- **Function:** first length of a 420 MPa water line that winds round a robot's forearm. A second tube carries on to the cutting head.
- **Datum:** wrist centre; x forward along the forearm, y to the far side, z up.
- **Start:** a port facing forward, seat at (−691, 50, 180). Two clamps hold the line at x −632 and −604.
- **End:** a coupling centred at (−71, 157, 0), entered from below. A stiff splint grips the tube up to 70 mm from the coupling's centre and needs it straight.
- **Motion:** the wrist winds the whole coil ±180° and bends it up to ±125°, the last 15° upward only with the line bled. Shrink sleeving, 0.75 mm thick, covers the coil. The second tube adds 4.25 turns at the same radius as this one.
- **Obstacle:** the forearm, within 115 mm of its axis.
- **Ends:** 6 mm tube, 60° seats, left-hand M6 × 0.75 collars.
- **Rate:** 150 a year, in spray.

I need enough tube in the coil to absorb half a turn. At 180 mm radius, 1.5 turns here and 4.25 beyond make 6.5 m. About 6.2 m of it is free to bend, so half a turn gives 200,000 × 3 × 3.14 / 6,200 = 304 MPa. A wrist bend of 125° (2.18 rad), spread evenly over the coil, adds about 200,000 × 3 × 2.18 / (1.15 × 6,200) = 183 MPa at right angles to that; the 1.15 is for the twist that the tube takes as well. Together they make √(304² + 183²) = 355 MPa.

The radius follows from the port, 180 mm above the axis. The tube runs straight forward from the clamps, turns to the near side on a 100 mm radius and down on a 40 mm one, and enters the coil at x −173. It advances 102 mm over its turns, at a pitch of about 73.

The splint needs a straight, so the coil ends about 40° early. A short 40 mm bend turns the tube into a chord, straight for 78 mm up to the coupling's centre. The chord lies 157 mm from the axis, clear of the forearm while the wrist is straight. Beyond 50° of bend the coil does rub on the forearm, with about 6 N, and its sleeve takes the wear. The last 15° upward press it on harder, hence the bled line.

The tube is cold-drawn, autofrettaged 316 with a 2 mm bore, 2.6 m long. Both ends are coned at 59° and threaded left-hand.

The model, in build123d:

```python
"""Forearm coil. The origin is on the elbow's axis, 910 behind the wrist centre and 110 below it; x, y and z point as they do there."""

import math
from collections import namedtuple
from functools import cache
from build123d import *

PEDESTAL_H = 450
TURRET_Z = 275  # turret's underside above the base's foot
SHOULDER_X, SHOULDER_Z = 150, 260  # axis 2, from axis 1 and the turret's underside
LOWER_LINK, LEAN = 870, 44  # the lower arm leans back
ROLL_Z, FOREARM = 110, 910  # axis 4 above axis 3; axis 3 to the wrist centre
JET_X = 455
BASE = Pos(0, 0, PEDESTAL_H)
TURRET = BASE * Pos(0, 0, TURRET_Z)
SHOULDER = TURRET * Pos(SHOULDER_X, 0, SHOULDER_Z)
ARM = SHOULDER * Rot(0, -LEAN, 0)  # z along the lower arm
MALE_CONE, FEMALE_CONE = 59, 60  # high-pressure joints seal metal on metal, at the male cone's tip


def cone_length(wide, narrow, angle): return (wide - narrow) / 2 / math.tan(math.radians(angle / 2))


def outline(points, plane=Plane.XY):
    """A sketch through corners (x, y), or (x, y, radius) where they are rounded."""
    with BuildSketch(plane) as sketch:
        with BuildLine():
            Polyline(*[p[:2] for p in points], close=True)
        make_face()
        for x, y, radius in (p for p in points if len(p) > 2):
            fillet(sketch.vertices().sort_by_distance((x, y, 0))[0], radius)
    return sketch.sketch


OUTRIGGER_Z = 266
CARRIER_Y = -356
TUBE_D, TUBE_WALL, TUBE_LIFT, TUBE_BEND = 6, 2, 16, 40
TUBE_TIP = 3.2
TUBE_CONE = cone_length(TUBE_D, TUBE_TIP, MALE_CONE)
PORT_FLOOR = 14
PORT_MOUTH = 5
PORT_DEPTH = PORT_FLOOR + cone_length(PORT_MOUTH, TUBE_TIP, FEMALE_CONE)
COIL_R, SHOULDER_TURNS, ELBOW_TURNS = 108, 6, 5  # of the coils at the shoulder and the elbow
SWING_EASY, SHOULDER_EASY, ELBOW_EASY = 50, 58, -73  # each coil is wound to be free of strain at this angle, so that both ends of the travel bend it alike
CROSSING = math.degrees(math.asin(2 * COIL_R / LOWER_LINK))  # the line between the two coils, against the lower arm
LINE_Y = CARRIER_Y - TUBE_LIFT
STRUT_Y = -469
STRUT_COUPLING = -282
OUTRIGGER_T = 8
DROP_Y = -427
OUTRIGGER_TOP = OUTRIGGER_Z + OUTRIGGER_T
RISER_Y = DROP_Y - TUBE_LIFT
TOP_LINE_Z = OUTRIGGER_TOP + TUBE_LIFT
FRONT_BLOCK_X = 215
TOP_LINE_Y = 50
JUNCTION = (44, 40, 28)
CORNER_NOSE = 14
CORNER_FACE = 30
BASE_COIL_R, BASE_COIL_Z, BASE_COIL_PITCH, BASE_COIL_TURNS, INLET_Y = 482, 112, 73, 3, 175
BASE_COIL_BAR, COUPLING_L = 660, 40  # degrees that the first length of tube makes; a coupling behind the pedestal joins the next
SPLINT = (36, 140, 10)
CHORD, CLAMPING = SPLINT[1] / 2 + 8, 15  # the straight on each side of a coupling in a coil, and between two bends
SWING_LEAD, SWING_LEAD_R, STRUT_LEAD = (-520, (95, -560, 380), (550, -360, 380)), 150, 650  # corners from the base coil's top turn, and the last one below the shoulder
ARM_COIL_X, ARM_COIL_PITCH, ARM_COIL_R, ARM_LEAD_R = -173, 68, TOP_LINE_Z - ROLL_Z, 100  # round the forearm, from its near side
ARM_COIL_TURNS, TOOL_LINE_TURNS = 1.5, 4.25  # before and after a coupling behind the wrist
TOOL_LINE_X = 214
VALVE_TOP = -155
VALVE_LOW = -193
VALVE_L = 72
VALVE_Z = (VALVE_TOP + VALVE_LOW) / 2
Run = namedtuple("Run", "start heading toward moves")  # moves: ("FEED", mm), ("TURN", degrees), ("BEND", degrees, radius, pitch, degrees more when free)
PORT_TIP, COUPLING_TIP = JUNCTION[1] / 2 - PORT_DEPTH, COUPLING_L / 2 - PORT_DEPTH  # a tube's end from the middle of a block, and of a coupling
CROSS_RUN = math.sqrt((LOWER_LINK / 2) ** 2 - COIL_R ** 2)


def bend(angle, radius=TUBE_BEND, rise=0, free=0):
    return "BEND", angle, radius, 360 * rise / angle, free


def centre_line(run):
    """The edges that a bender's moves give, with the end point, the heading and the side of the last bend."""
    at, heading, toward, edges = Vector(run.start), Vector(run.heading), Vector(run.toward), []
    for move, size, *arc in run.moves:
        if move == "FEED":
            edges.append(Edge.make_line(at, at + heading * size))
        elif move == "TURN":
            toward = toward.rotate(Axis((0, 0, 0), heading), size)
        else:
            (radius, pitch, _), normal = arc, heading.cross(toward)
            centre, count = at + toward * radius, math.ceil(size / 180)
            def point(angle): return centre - toward.rotate(Axis((0, 0, 0), normal), angle) * radius + normal * (pitch * angle / 360)
            def tangent(angle): return (heading.rotate(Axis((0, 0, 0), normal), angle) + normal * (pitch / (2 * math.pi * radius)) * (0 < angle < size)).normalized()
            if pitch:  # the pitch eases in and out over 4 degrees
                marks = [0, *(4 + (size - 8) * k / count for k in range(count + 1)), size]
                for a, b in zip(marks, marks[1:]):
                    n = math.ceil((b - a) / 15)
                    ends, ways = [point(a + (b - a) * i / n) for i in range(n + 1)], [tangent(angle) * (radius * math.radians(b - a) / n) for angle in (a, b)]
                    edges.append(Edge.make_spline(ends, ways, parameters=list(range(n + 1)), scale=False))
            else:
                edges.append(Edge.make_three_point_arc(point(0), point(size / 2), point(size)))
            heading, toward = (v.rotate(Axis((0, 0, 0), normal), size) for v in (heading, toward))
        at = edges[-1] @ 1
    return edges, at, heading, toward


def lead_angle(radius, run):
    """How far short of a place a coil ends, so that a straight and a tight bend turn into its chord there, a given run before it."""
    return math.degrees(math.atan2(CLAMPING, radius - TUBE_BEND) + math.asin(run / math.hypot(CLAMPING, radius - TUBE_BEND)))


def to_coupling(radius):
    return [("FEED", CLAMPING), bend(lead_angle(radius, CHORD)), ("FEED", CHORD - COUPLING_TIP)]


def coupled(run, radius, moves):
    """The run that goes on round a coil beyond the coupling at another's end."""
    _, end, heading, toward = centre_line(run)
    return Run(tuple(end + heading * 2 * COUPLING_TIP), tuple(heading), tuple(toward), to_coupling(radius)[::-1] + moves)


def via(points, toward, radius):
    """Moves along straight legs through points, with a bend at each corner."""
    legs, moves, toward, used = [Vector(b) - Vector(a) for a, b in zip(points, points[1:])], [], Vector(toward), 0
    for leg, onward in zip(legs, legs[1:]):
        angle, normal = leg.get_angle(onward), leg.cross(onward)
        back = radius * math.tan(math.radians(angle / 2))
        moves += [("FEED", leg.length - used - back), ("TURN", toward.get_signed_angle(normal.cross(leg), leg)), bend(angle, radius)]
        toward, used = normal.cross(onward), back
    return moves + [("FEED", legs[-1].length - used)]


def on_strut(along): return (ARM * Pos(COIL_R, STRUT_Y + TUBE_LIFT, along)).position


BASE_LEAD, ARM_LEAD, TOOL_LEAD = lead_angle(BASE_COIL_R, CHORD), lead_angle(ARM_COIL_R, CHORD), lead_angle(ARM_COIL_R, TUBE_BEND)
BASE_RISE, BASE_COIL_TOP, ARM_RISE = BASE_COIL_PITCH * BASE_COIL_BAR / 360, BASE_COIL_Z + BASE_COIL_PITCH * BASE_COIL_TURNS, ARM_COIL_PITCH * ARM_COIL_TURNS
BASE_EASY = round(SWING_EASY * BASE_COIL_BAR / (360 * BASE_COIL_TURNS))
TOOL_LINE_TOP = (ARM_COIL_R - TUBE_BEND) * math.cos(math.radians(TOOL_LEAD)) + CLAMPING * math.sin(math.radians(TOOL_LEAD))
RUNS = {"Base coil": Run((-BASE_COIL_R, INLET_Y, BASE_COIL_Z), (0, -1, 0), (1, 0, 0), [("FEED", INLET_Y), bend(BASE_COIL_BAR - BASE_LEAD, BASE_COIL_R, BASE_RISE, BASE_EASY), *to_coupling(BASE_COIL_R)])}
RUNS |= {  # in the order of the flow
    "Swing coil": coupled(RUNS["Base coil"], BASE_COIL_R, [
        bend(360 * BASE_COIL_TURNS - BASE_COIL_BAR - BASE_LEAD, BASE_COIL_R, BASE_COIL_TOP - BASE_COIL_Z - BASE_RISE, SWING_EASY - BASE_EASY),
        *via([(-BASE_COIL_R, 0, BASE_COIL_TOP), (-BASE_COIL_R, SWING_LEAD[0], BASE_COIL_TOP), *SWING_LEAD[1:], on_strut(-STRUT_LEAD), on_strut(STRUT_COUPLING - COUPLING_TIP)], (1, 0, 0), SWING_LEAD_R)]),
    "Shoulder coil": Run((COIL_R, STRUT_Y + TUBE_LIFT, STRUT_COUPLING + COUPLING_TIP), (0, 0, 1), (-1, 0, 0), [
        ("FEED", -STRUT_COUPLING - COUPLING_TIP), bend(360 * SHOULDER_TURNS + CROSSING, COIL_R, STRUT_Y + TUBE_LIFT - LINE_Y, -SHOULDER_EASY), ("FEED", CROSS_RUN - PORT_TIP)]),
    "Elbow coil": Run((0, 0, PORT_TIP), (0, 0, 1), (1, 0, 0), [
        ("FEED", CROSS_RUN - PORT_TIP), bend(360 * ELBOW_TURNS + CROSSING + LEAN, COIL_R, RISER_Y - LINE_Y, ELBOW_EASY), ("FEED", OUTRIGGER_TOP - CORNER_NOSE + PORT_DEPTH)]),
    "Top line": Run((-COIL_R, RISER_Y + CORNER_FACE - PORT_DEPTH, TOP_LINE_Z), (0, 1, 0), (1, 0, 0), [
        ("FEED", TOP_LINE_Y - RISER_Y - CORNER_FACE + PORT_DEPTH - 150), bend(90, 150), ("FEED", FRONT_BLOCK_X - PORT_TIP + COIL_R - 150)]),
    "Forearm coil": Run((FRONT_BLOCK_X + PORT_TIP, TOP_LINE_Y, TOP_LINE_Z), (1, 0, 0), (0, -1, 0), [
        ("FEED", FOREARM + ARM_COIL_X - FRONT_BLOCK_X - PORT_TIP - ARM_LEAD_R), bend(90, ARM_LEAD_R), ("FEED", TOP_LINE_Y + ARM_COIL_R - ARM_LEAD_R - TUBE_BEND), ("TURN", 90), bend(90),
        ("FEED", ARM_COIL_R - TUBE_BEND), bend(360 * ARM_COIL_TURNS - ARM_LEAD, ARM_COIL_R, ARM_RISE), *to_coupling(ARM_COIL_R)]),
}
RUNS["Tool line"] = coupled(RUNS["Forearm coil"], ARM_COIL_R, [
    bend(360 * TOOL_LINE_TURNS - ARM_LEAD - TOOL_LEAD, ARM_COIL_R, TOOL_LINE_X - ARM_COIL_X - ARM_RISE), ("FEED", CLAMPING), bend(90 + TOOL_LEAD),
    ("FEED", TOOL_LINE_TOP - VALVE_Z - TUBE_BEND), ("TURN", 90), bend(90), ("FEED", JET_X - VALVE_L / 2 + PORT_DEPTH - TOOL_LINE_X - TUBE_BEND)])


@cache
def tips(name):
    """A plane on each end of a tube, facing into it."""
    run = RUNS[name]
    _, end, heading, toward = centre_line(run)
    return Plane(run.start, run.toward, run.heading), Plane(end, toward, -heading)


name = "Forearm coil"

with BuildPart() as tube:
    with BuildSketch(tips(name)[0]):
        Circle(TUBE_D / 2)
        Circle(TUBE_D / 2 - TUBE_WALL, mode=Mode.SUBTRACT)
    sweep(path=Wire(centre_line(RUNS[name])[0]), clean=False)
    beyond = (TUBE_D - TUBE_TIP) / 8
    waste = [(TUBE_TIP / 2 - beyond, -TUBE_CONE / 4), (TUBE_D, -TUBE_CONE / 4), (TUBE_D / 2 + beyond, 5 * TUBE_CONE / 4)]
    for tip in tips(name):
        revolve(outline(waste, Plane(tip.origin, tip.x_dir, -tip.y_dir)), Axis(tip.origin, tip.z_dir), clean=False, mode=Mode.SUBTRACT)

result = tube.part
```
